Each side of the robot's forearm carries a belt drive that needs covering; one part should fit both sides, 1,200 a year. Datum: the wrist centre on the flat mounting face, x toward the elbow, y across.

The face has a 48 mm radius nose, is 96 mm high to about x 92, then ramps to 108 mm by x 118 and ends at x 211. M3 threads are at (−42.5, 0), (0, ±42.5), (83, ±42.5) and (203, ±48). The belt runs from the centre to (119.5, −21), with pulleys 13 mm high. At (119.5, 21) the other motor's tail is flush with the face, and its plugs stand up from it.

When the arm folds, the cover's rear corners pass between cheeks 19 mm above the face. Users want a cable opening that faces the tool and takes a standard 8 × 28 mm oblong plug. Indoors, no gap over 1 mm.

The plugs need height in one place and the folding arm forbids it in another. So the cover is 17 mm deep in general, 2 mm under the cheeks and 2 mm over the pulleys with its 2 mm wall. A panel over the motors rises to 23 mm. Its rear corners are rounded at 26 mm, so that the high part stays clear of the cheeks.

On the side away from the belt, a scoop drops to 6 mm above the face. It ends in a step that looks toward the tool, and there the 8 × 28 mm port opens. The step leans back 20°, so a cutter tilted by as much reaches it over the front of the cover. Milling the port avoids a slide in the mould.

ABS suits an unloaded shell of this shape. Belt and plugs lie the same way round on both faces, so one moulding fits left and right. Seven M3 screws in wells hold the long rim down.

The part in CadQuery (millimetres):

```python
"""Forearm cover."""

import math
import cadquery as cq

DRAFT = 1.2  # degrees, on castings and mouldings
CLEAR = {3: 3.4, 4: 4.5, 5: 5.5, 6: 6.6, 8: 9, 12: 13.5}


def pairs(*spots):
    """Each spot, and its mirror image across the face's x axis."""
    return [(u, way * v) for u, v in spots for way in ((1, -1) if v else (1,))]


THIN_WALL = 2
FORK_R = 48
ROOT_HALF = 54
RAMP_X = (92, 118)
FOREARM_COVER_SPOTS = pairs((-42.5, 0), (0, 42.5), (83, 42.5), (203, 48))
FOREARM_COVER_DEEP, BULGE_X, BULGE_DEEP, BULGE_HALF, COVER_REAR = 17, 110, 23, 34, 209
BULGE_CORNER = 26  # keeps the raised panel clear of the cheeks when the arm folds
SCOOP_FLOOR = 6
SCOOP = [(SCOOP_FLOOR, 94, 14), (8, 78, 11.5), (12, 62, 10), (17.5, 46, 9), (28, 24, 8)]  # its sections: height, front, lower edge
STEP_SLOPE = math.tan(math.radians(20))  # the cover's step leans back so that a cutter reaches its port
PORT_WIDE = 8
PORT_SPAN = 20
PORT_DEEP = 3.5
PORT_SPOT = (7, 27)
PORT_FACE = cq.Plane((BULGE_X, 0, SCOOP_FLOOR), (STEP_SLOPE, 0, 1), (-1, 0, STEP_SLOPE))


def rounded(*corners):
    """The rounds (x, y, radius) that blend the corners (x, y, radius) of an anticlockwise polygon; a hollow one has a negative radius."""
    rounds = []
    for before, (x, y, r), after in zip(corners[-1:] + corners[:-1], corners, corners[1:] + corners[:1]):
        a, b = (cq.Vector(p[0] - x, p[1] - y).normalized() for p in (before, after))
        turn = b.cross(a).z
        centre = cq.Vector(x, y) + (a + b) * (r / abs(turn))
        rounds.append((centre.x, centre.y, math.copysign(r, turn)))
    return rounds


def contour(rounds, inset=0):
    """For each round: where the outline meets it, its middle, and where it leaves it."""
    rounds = [(x, y, r - inset) for x, y, r in rounds]
    normals = [math.atan2(b[1] - a[1], b[0] - a[0]) - math.acos((a[2] - b[2]) / math.dist(a[:2], b[:2])) for a, b in zip(rounds, rounds[1:] + rounds[:1])]
    arcs = []
    for (x, y, r), first, last in zip(rounds, normals[-1:] + normals[:-1], normals):
        turn = (last - first) % math.tau - (math.tau if r < 0 else 0)
        arcs.append([(x + r * math.cos(first + turn * f), y + r * math.sin(first + turn * f)) for f in (0, 0.5, 1)])
    return arcs


def outline(rounds, inset=0, z=0):
    """A closed wire, at height z, of rounds joined by their tangents."""
    arcs = contour(rounds, inset)
    sketch = cq.Workplane("XY", origin=(0, 0, z)).moveTo(*arcs[0][0])
    for arc, following in zip(arcs, arcs[1:] + arcs[:1]):
        sketch = sketch.threePointArc(arc[1], arc[2]).lineTo(*following[0])
    return sketch.close()


def wells(spots, screw, floor, high, wall=0):
    """The wells in which a cover's screws sit or, with a wall, the bosses round them."""
    r = screw + 0.5 + wall
    low = floor - wall - 5 * bool(wall)
    well = cq.Solid.makeCone(r, r + (high - low) * math.tan(math.radians(0.7)), high - low, cq.Vector(0, 0, low))
    return cq.Workplane("XY").pushPoints(spots).eachpoint(lambda loc: well.moved(loc))


def screw_holes(spots, screw, high):
    return cq.Workplane("XY").pushPoints(spots).circle(CLEAR[screw] / 2).extrude(high)


def forearm_outline(rear, corner):
    """The forearm from the side: a round nose, and a ramp up to its root."""
    a, b = RAMP_X
    return [(0, 0, FORK_R), *rounded((0, -FORK_R, 1), (a, -FORK_R, 40), (b, -ROOT_HALF, 40), (rear, -ROOT_HALF, corner), (rear, ROOT_HALF, corner),
                                     (b, ROOT_HALF, 40), (a, FORK_R, 40), (0, FORK_R, 1))[1:-1]]


def forearm_cover_form(wall=0):
    body = (
        outline(forearm_outline(COVER_REAR, 8), wall)
        .extrude(FOREARM_COVER_DEEP - wall, taper=DRAFT)
        .faces(">Z").edges().fillet(5 - wall)
    )

    # raised panel over the motors, bevelled all round
    sections = []
    for z, grow in ((FOREARM_COVER_DEEP - 1, 1), (BULGE_DEEP, 0)):
        front, rear, half = BULGE_X + 4 - 8 * grow, COVER_REAR - 12 + 7 * grow, BULGE_HALF + 14 * grow
        corners = rounded((front, -half, 5), (rear, -half, BULGE_CORNER), (rear, half, BULGE_CORNER), (front, half, 5))
        sections.append(outline(corners, wall * 0.4, z - wall).val())
    body = body.union(cq.Workplane(obj=cq.Solid.makeLoft(sections, True)))

    # scoop in front of the user port
    sections = []
    for z, front, edge in SCOOP:
        step = BULGE_X + (z - SCOOP_FLOOR) * STEP_SLOPE
        corners = rounded((front + wall * 0.8, edge, 10), (step, edge, 2), (step, 80, 2), (front + wall * 0.8, 80, 2))
        sections.append(outline(corners, -wall, z - wall).val())
    body = body.cut(cq.Workplane(obj=cq.Solid.makeLoft(sections)))

    return body.cut(wells(FOREARM_COVER_SPOTS, 3, THIN_WALL, BULGE_DEEP + 1, wall * 0.8))


def cover(form, wall, spots, screw):
    return form().cut(form(wall)).cut(screw_holes(spots, screw, wall))


port = (
    cq.Workplane(PORT_FACE)
    .workplane(offset=-PORT_DEEP)
    .center(*PORT_SPOT)
    .slot2D(PORT_SPAN + PORT_WIDE, PORT_WIDE, 90)
    .extrude(PORT_DEEP + 1)
)

result = cover(forearm_cover_form, THIN_WALL, FOREARM_COVER_SPOTS, 3).cut(port)
```
